An artificial thumb's drive needs a body that passes the pinch to the fingers. It slides on from the tip's end. 150 a year.

Datum: thumb joint axis, x to the tip, y toward the fingers, z across.

- Metal core, 14 mm wide, y = -15.4 to -1.5 with its back edges rounded at 6 mm, and up to y = 5.3 round the axis, from x = -7 to 12. Two rails follow, y = -12.9 to -7.3, to x = 24. An M2 thread enters its -z side at (9.9, -3.6).
- Motor: 10 mm across, on y = -10.1, x = 12 to 44. It must carry no load.
- The joint's wheel, radius 7.5, and a fork 9.4 mm wide sit round the axis.
- A 1.6 mm cable arrives on the joint axis at z = -8.1 and runs to the motor's far end.
- A soft pad, 1.3 mm thick, will be moulded on from x = 30; its surface meets the fingers at (80, 1).

The joint turns 66°. Loads: 17.5 N pinch, 50 N sideways, both at x = 80. Keep within 95 mm of the axis.

The inside has to follow a core, a motor and a cable, and the outside a thumb. I sinter it in PA12, which makes such pockets without a tool.

Load goes through the core, never the motor. The shell fits core and rails with 0.1 mm all round, but its 11 mm bore stays 0.5 mm off the motor. Sintering can stray 0.3 mm on such sizes, so a pocket sintered at that fit, 14.2 mm wide, could come out at 13.9 mm and jam on the core, or at 14.5 mm, so loose that a sideways push brings the shell onto the motor. So I draw the pocket 0.15 mm tighter a side, 13.9 mm wide. It comes out at 13.6 to 14.2 mm, and each one is scraped out to the 0.1 mm on its core, alike on both sides to keep the bore centred. At x = 41 play then takes 0.1 + 0.2 x 17 / 31 = 0.2 mm of the 0.5 mm round the motor; at 14.5 mm it would take all of it. One M2 screw keeps it from sliding off. Where the rails end, 50 N gives 50 x 56 mm = 2.8 Nm; on a tube of about 15.5 over 11 mm that is some 10 MPa. Past x = 49 the thumb is solid.

Toward the fingers the root is rounded at 8.9 mm about the joint axis, so its outline there stays put as the joint turns; behind the axis it runs on past the core's end and swings with the thumb. A hood on the -z side covers the cable where it crosses on that axis. From there a groove open to the bore leads along the motor, so shell and cable slide past each other at assembly. From x = 30 the side toward the fingers, and past x = 66 the whole tip, is set back 1.3 mm for the pad.

The part in build123d (millimetres):

```python
"""Thumb shell."""

import math
from bisect import bisect
from functools import cache
from itertools import accumulate
from build123d import *

MODULE = 0.6
TEETH = 22
WHEEL_R = 7.5
WORM_D = 7
PITCH_R = MODULE * TEETH / 2
CENTRES = PITCH_R + WORM_D / 2
MOTOR_D = 10
MOTOR_L = 32
BLOCK_W = 14
BLOCK_REAR = -12
BLOCK_TAIL = -24
BLOCK_TOP = CENTRES + 5.3
BOSS_R = 5.3
BLOCK_ROUND = 6
CORE_BASE = 1.5
RAIL_HALF = 2.8
CORE_SCREW = (-9.9, 3.6)
GAP = 0.4
THUMB = ((-10, -15.9, 7.9, 8.4, 5), (0, -17.1, 9.3, 9, 4.6), (6, -17.5, 6.8, 9, 4.2), (12, -17.6, 2.6, 8.9, 3.8), (20, -17.5, 0, 8.7, 3.3),
         (29, -17.3, -1.5, 8.3, 2.8), (45, -17.1, -2.1, 7.9, 2.4), (57, -16.6, -2.3, 7.6, 2.4), (64, -15.7, -1.6, 7.7, 2.3), (72, -13.4, 0.4, 7.7, 2.2),
         (86, -8.7, 1.1, 6, 2.1))
THUMB_DOME, THUMB_ROOT_R, THUMB_PAD_WALL = 9, 8.9, 1.3
THUMB_PAD_EDGE = ((30, 6), (31, -3.1), (35, -7.9, 3), (62, -10.6, 4), (66, -20), (95, -20), (95, 6))
THUMB_FIT, THUMB_MOTOR_PLAY, THUMB_SCREW_SEAT = 0.1, 0.5, 8.7  # the shell sits on the core's rails and stays off the gearmotor
THUMB_STOCK = 0.15  # a side: the pocket is sintered tighter by this, and scraped out to THUMB_FIT on its core
GROOVE_W = 1.8
GROOVE_Y = -10.6
GROOVE_R = 6.7
GROOVE_CROSSING = (20, 30.5)
LEAD_RAMP, LEAD_RAMP_Z = ((24, -5.4), (19, -3.8), (12.5, -0.6), (9.5, -0.1)), -3.6
LEAD_Z, HOOD_R, HOOD_Z, HOOD_RUN = -8.1, 8.7, -10.3, (1.6, -1.6)
CHAMBER = ((15, -3), (15, -0.9), (12.5, 0.4), (9, 1), (4, 1.4, 6), (-4, 11), (-11, 11), (-11, -4), (-1, -2.7), (6, -1.7), (12, -1.7))
CHAMBER_ROOF = ((-11, LEAD_Z - 1), (7.8, LEAD_Z - 1, 6), (12.4, -4.9, 4), (15, LEAD_RAMP_Z - 0.9))
ARM_W = 9.4


def rounded(points, radii, wall=0):
    """A closed wire through the points, each corner rounded by its radius, drawn in by wall."""
    corners = []
    for k, (here, r) in enumerate(zip(points, radii)):
        back, on = ((points[(k + step) % len(points)] - here).normalized() for step in (-1, 1))
        half, inward = math.acos(back.dot(on)) / 2, (back + on).normalized()
        if wall:
            here, r = here + inward * (wall / math.sin(half)), max(r - wall, 0.6)
        corners.append((here + back * (r / math.tan(half)), here + inward * (r / math.sin(half) - r), here + on * (r / math.tan(half)), r))
    edges = []
    for (start, middle, end, r), after in zip(corners, corners[1:] + corners[:1]):
        edges += [Edge.make_three_point_arc(start, middle, end)] if r else []
        edges.append(Edge.make_line(end, after[0]))
    return Wire(edges)


def outline(*corners):
    """A face through corners (x, y) or (x, y, radius)."""
    area = sum(a[0] * b[1] - a[1] * b[0] for a, b in zip(corners, corners[1:] + corners[:1]))
    corners = corners if area > 0 else corners[::-1]
    return Face(rounded([Vector(*c[:2]) for c in corners], [c[2] if len(c) > 2 else 0 for c in corners]))


def slot_between(start, end, width):
    return SlotCenterPoint((Vector(start) + Vector(end)) / 2, end, width, mode=Mode.PRIVATE)


def prism(sketch, start, end, plane=Plane.XY, mode=Mode.ADD):
    """Extrudes the sketch along the plane's normal, from start to end."""
    return extrude(plane.offset(start) * sketch, end - start, dir=plane.z_dir, mode=mode)


def pin(at, along, d, length, mode=Mode.ADD):
    """A round boss that starts at a point."""
    add(Solid.make_cylinder(d / 2, length, Plane(origin=at, z_dir=along)), mode=mode)


def hole(at, along, d, depth):
    pin(at, along, d, depth, Mode.SUBTRACT)


def countersink(at, along, d, depth=None):
    """A 90 degree cone, d across at its mouth."""
    depth = depth or d / 2 - 0.2
    add(Solid.make_cone(d / 2, d / 2 - depth, depth, Plane(origin=at, z_dir=along)), mode=Mode.SUBTRACT)


def section(x, y0, y1, half, n):
    """A full oval across X at x. n: 2 an ellipse, 3 full, 6 nearly square."""
    y, edges = (y0 + y1) / 2, []
    turns = [k * math.pi / 400 for k in range(401)]
    rise = [math.sin(t) ** (2 / n) if 0 < k < 400 else 0 for k, t in enumerate(turns)]
    flat = [(y + (y1 - y) * math.copysign(abs(math.cos(t)) ** (2 / n), math.cos(t)), half * r) for t, r in zip(turns, rise)]
    run = [0, *accumulate(map(math.dist, flat, flat[1:]))]
    spots = [(bisect(run, s := run[-1] * k / 12) - 1, s) for k in range(1, 12)]
    knots = [flat[0], *([a + (b - a) * (s - run[i]) / (run[i + 1] - run[i]) for a, b in zip(flat[i], flat[i + 1])] for i, s in spots), flat[-1]]
    for side in (1, -1):
        ways = [Vector(0, 0, way * side * run[-1] / 12) for way in (1, -1)]
        edges.append(Edge.make_spline([Vector(x, v, side * w) for v, w in knots], ways, parameters=list(range(13)), scale=False))
    return Wire(edges)


def even(rows, count):
    """Rows at even steps, on curves that pass through the given ones and never overshoot them."""
    steps = [math.hypot(b[0] - a[0], max(abs(v - u) for u, v in zip(a[1:4], b[1:4]))) for a, b in zip(rows, rows[1:])]
    rates = [[(v - u) / h for u, v in zip(a, b)] for a, b, h in zip(rows, rows[1:], steps)]
    slopes = [rates[0], *([2 * p * q / (p + q) if p * q > 0 else 0 for p, q in zip(a, b)] for a, b in zip(rates, rates[1:])), rates[-1]]
    out = []
    for i in range(count):
        s, k = i * sum(steps) / (count - 1), 0
        while k < len(steps) - 1 and s > steps[k]:
            s, k = s - steps[k], k + 1
        t, h = s / steps[k], steps[k]
        out.append([(1 + 2 * t) * (1 - t) ** 2 * a + t * (1 - t) ** 2 * h * p + t * t * (3 - 2 * t) * b + t * t * (t - 1) * h * q
                    for a, b, p, q in zip(rows[k], rows[k + 1], slopes[k], slopes[k + 1])])
    return out


@cache
def body(rows, wall=0, dome=0, count=12):
    """A smooth solid along X through rows, less a wall. A dome of that depth closes its far end; the room inside runs past open ends."""
    rows = [[x, y0 + wall, y1 - wall, half - wall, n] for x, y0, y1, half, n in rows]
    if wall:
        rows[0][0] -= 1
        rows[-1][0] += -wall if dome else 1
    if dome:
        fine, depth = even(rows, 400), dome - wall
        rows = []
        for x, y0, y1, half, n in fine:
            y, f = (y0 + y1) / 2, math.sqrt(max(1 - (max(x - fine[-1][0] + depth, 0) / depth) ** 2, 0.01))
            rows.append([x, y + (y0 - y) * f, y + (y1 - y) * f, half * f, n])
    return Solid.make_loft([section(*row) for row in even(rows, count)])


def thumb_skin():
    return body(THUMB, dome=THUMB_DOME, count=36)


@cache
def thumb_pad_room():
    """All that lies over the thumb's bone where the silicone covers it."""
    with BuildPart() as room:
        prism(outline(*THUMB_PAD_EDGE), -12, 12)
        add(body(THUMB[4:], THUMB_PAD_WALL, THUMB_DOME, 28), mode=Mode.SUBTRACT)
    return room.part


fit, start, motor_end = THUMB_FIT - THUMB_STOCK, THUMB[0][0] - 1, MOTOR_L - BLOCK_REAR
half, outer, heel = BLOCK_W / 2 + fit, -BLOCK_TOP - fit, THUMB[1][1] - 0.6
with BuildSketch() as corners:  # toward the fingers the root is round about the joint axis; behind, it runs on past the core's end
    add(outline((start, 12), (start, -20), (1, -20), (1, 12)))
    Circle(THUMB_ROOT_R, mode=Mode.SUBTRACT)
    add(outline((-THUMB_ROOT_R, 0), (-THUMB_ROOT_R + 0.4, heel, 6), (2, heel), (2, 0)), mode=Mode.SUBTRACT)
with BuildSketch() as boss:
    add(outline((start, -4), (8, -4), (8, -CORE_BASE + 0.2), (6.2, 1), (4.2, BOSS_R + 0.2, 4), (start, BOSS_R + 0.2)))
with BuildSketch() as wheel:
    Circle(WHEEL_R + GAP)
    add(outline((start, 0), (0, 0), (1.5, 6), (1.5, 12), (start, 12)))
with BuildSketch() as beside_motor:  # the lead's groove is open to the bore all along, so that the shell slides over motor and lead
    with Locations((GROOVE_Y, -GROOVE_R / 2)):
        SlotOverall(GROOVE_R, GROOVE_W, rotation=90)
with BuildSketch() as crossing:
    with Locations((-CENTRES, 0)):
        Circle(GROOVE_R)
    add(outline((GROOVE_Y, LEAD_RAMP_Z + GROOVE_W / 2), (0, LEAD_RAMP_Z + GROOVE_W / 2), (0, -9), (GROOVE_Y, -9)), mode=Mode.INTERSECT)
ramp = outline((LEAD_RAMP[0][0], -CENTRES), *[(x, y + GROOVE_W / 2) for x, y in LEAD_RAMP], (LEAD_RAMP[-1][0], -CENTRES))
with BuildPart() as hood:
    with BuildSketch(Plane.XY.offset(HOOD_Z)):
        add(slot_between((0, 0), HOOD_RUN, 2 * HOOD_R))
    extrude(amount=LEAD_RAMP_Z - HOOD_Z)
    fillet(hood.faces().sort_by(Axis.Z)[0].edges(), 0.8)
with BuildPart() as chamber:  # cuts into the core's pocket, so that no film is left between them
    prism(outline(*CHAMBER), HOOD_Z, LEAD_RAMP_Z)
    prism(outline(*CHAMBER_ROOF, (CHAMBER_ROOF[-1][0], 0), (CHAMBER_ROOF[0][0], 0)), -12, 12, Plane.XZ, Mode.INTERSECT)
pocket = lambda inner: outline((outer, -half, BLOCK_ROUND + fit), (inner, -half), (inner, half), (outer, half, BLOCK_ROUND + fit))
with BuildPart() as shell:
    add(thumb_skin())
    add(thumb_pad_room(), mode=Mode.SUBTRACT)
    prism(corners.sketch, -12, 12, mode=Mode.SUBTRACT)
    add(hood.part)
    add(chamber.part, mode=Mode.SUBTRACT)
    prism(pocket(fit - CORE_BASE), start, 0.2 - BLOCK_REAR, Plane.YZ, Mode.SUBTRACT)
    prism(pocket(fit + RAIL_HALF - CENTRES), 0, 0.2 - BLOCK_TAIL, Plane.YZ, Mode.SUBTRACT)
    prism(boss.sketch, -half, half, mode=Mode.SUBTRACT)
    prism(wheel.sketch, -ARM_W / 2 - GAP, ARM_W / 2 + GAP, mode=Mode.SUBTRACT)
    hole((0, -CENTRES, 0), (1, 0, 0), MOTOR_D + 2 * THUMB_MOTOR_PLAY, motor_end + 5)
    prism(beside_motor.sketch, GROOVE_CROSSING[0], motor_end + 1, Plane.YZ, Mode.SUBTRACT)
    prism(crossing.sketch, *GROOVE_CROSSING, Plane.YZ, Mode.SUBTRACT)
    prism(ramp, LEAD_RAMP_Z - GROOVE_W / 2, LEAD_RAMP_Z + GROOVE_W / 2, mode=Mode.SUBTRACT)
    screw = (-CORE_SCREW[0], -CORE_SCREW[1])
    hole((*screw, 0), (0, 0, -1), 2.2, 12)
    hole((*screw, -THUMB_SCREW_SEAT), (0, 0, -1), 4.5, 3)
    countersink((*screw, -THUMB_SCREW_SEAT), (0, 0, 1), 4.5, 1.2)

result = shell.part
```
